The push rod of a small electric cylinder slides through a dry-lined bush and a rubber wiper, and the customer sees it move. Distances run forward from its rear end.

At 0 it stands on the piston's shoulder, 24.9 mm across. The piston's nose enters it with a 22.46 mm pilot, 2 mm long, and then an M22 x 1 thread that ends at 11 mm. A 12 mm ball screw turns inside, up to 77 mm deep. At the front, the load's fitting has an M18 x 1 plug 9 mm long, and its 20 mm collar seats at 90.5 mm.

The bush's bore lies between 24.99 and 25.08 mm. The rod must run freely in it, with no more than 0.15 mm of play. It carries 280 N in push and pull, indoors, for a million double strokes. The surface must resist wear and rust.

Wear and rust settle the surface: 304 stainless, ground and hard-chromed. The steel is ground to 24.90 mm, and 0.025 mm of chrome a side brings it to 24.95 mm. That leaves at least 0.04 mm of play in the tightest bush.

It is turned from heavy tube. The bore is 21 mm, the core of the M22 x 1 thread, so it runs straight from that thread and clears the screw by 4.5 mm all round. The last 11 mm at the front stay thick for the M18 x 1 thread.

A 22.5 mm counterbore at the rear centres the rod on the piston, since a thread alone would not. It is also the weakest section, most of all at the end face, where a 0.3 mm edge break opens it to 23.1 mm: π/4 x (24.9² - 23.1²) = 68 mm², so 280 N gives 4 MPa. At the front, a recess 21 mm wide and 1 mm deep takes the collar. The outer front edge has a shallow lead that guides the rod into the bush and opens the wiper without cutting them.

CAD program (build123d, mm):

```python
"""Rod tube."""

from build123d import *

OVERTRAVEL = 1  # from each end of the stroke to its bumper
EDGE = 0.3  # edge break
LEAD_IN = 0.5  # the rear counterbore is this much deeper than the piston's pilot is long
FINE = 1  # pitch of the rod's threads
BARREL_L = 128
FRONT_T, REAR_T = 7, 6.5
ROD_D, ROD_CHROME = 25, 0.025
ROD_PLAY = 0.05 + 2 * ROD_CHROME  # the rod is drawn as ground, before it is plated
ROD_LEAD, ROD_LEAD_ANGLE = 0.5, 30  # leads the rod into bush and wiper
ROD_OUT = 4.5  # ahead of the flange when retracted
ROD_MOUTH_D, ROD_MOUTH_DEPTH = 21, 1
PLUG_THREAD = 18
ROD_WALL_L = 11  # length of the thick front wall that takes the rod end
PISTON_L = 38
NOSE_THREAD, NOSE_L, NOSE_PILOT_D, NOSE_PILOT_L = 22, 11, 22.5, 2
BUMPER_T = 2
PILOT_L = 11.5  # reaches through the rear flange into the barrel
BARREL_END = FRONT_T + BARREL_L
MOTOR_FACE = BARREL_END + REAR_T
PISTON_BACK = MOTOR_FACE - PILOT_L - BUMPER_T - OVERTRAVEL
PISTON_FRONT = PISTON_BACK - PISTON_L
ROD_BACK = PISTON_FRONT - BUMPER_T
ROD_L = ROD_BACK + ROD_OUT
ROD_THREAD_DEPTH = NOSE_L + 1.5 * FINE
BASE = (Align.CENTER, Align.CENTER, Align.MIN)
TOP = (Align.CENTER, Align.CENTER, Align.MAX)


def circles(part, d, *zs):
    """The round edges of diameter d at those heights."""
    return [e for e in part.edges().filter_by(GeomType.CIRCLE) if abs(2 * e.radius - d) < 1e-3 and any(abs(e.arc_center.Z - z) < 1e-3 for z in zs)]


with BuildPart() as rod:
    Cylinder((ROD_D - ROD_PLAY) / 2, ROD_L, align=BASE)
    chamfer(circles(rod, ROD_D - ROD_PLAY, ROD_L), ROD_LEAD, angle=ROD_LEAD_ANGLE, reference=rod.faces().filter_by(GeomType.CYLINDER)[0])
    Hole(PLUG_THREAD / 2)
    Cylinder((NOSE_THREAD - FINE) / 2, ROD_L - ROD_WALL_L, align=BASE, mode=Mode.SUBTRACT)
    Cylinder(NOSE_THREAD / 2, ROD_THREAD_DEPTH, align=BASE, mode=Mode.SUBTRACT)
    Cylinder(NOSE_PILOT_D / 2, NOSE_PILOT_L + LEAD_IN, align=BASE, mode=Mode.SUBTRACT)
    with Locations((0, 0, ROD_L)):
        Cylinder(ROD_MOUTH_D / 2, ROD_MOUTH_DEPTH, align=TOP, mode=Mode.SUBTRACT)
    chamfer(circles(rod, NOSE_PILOT_D, 0), EDGE)

result = rod.part
```
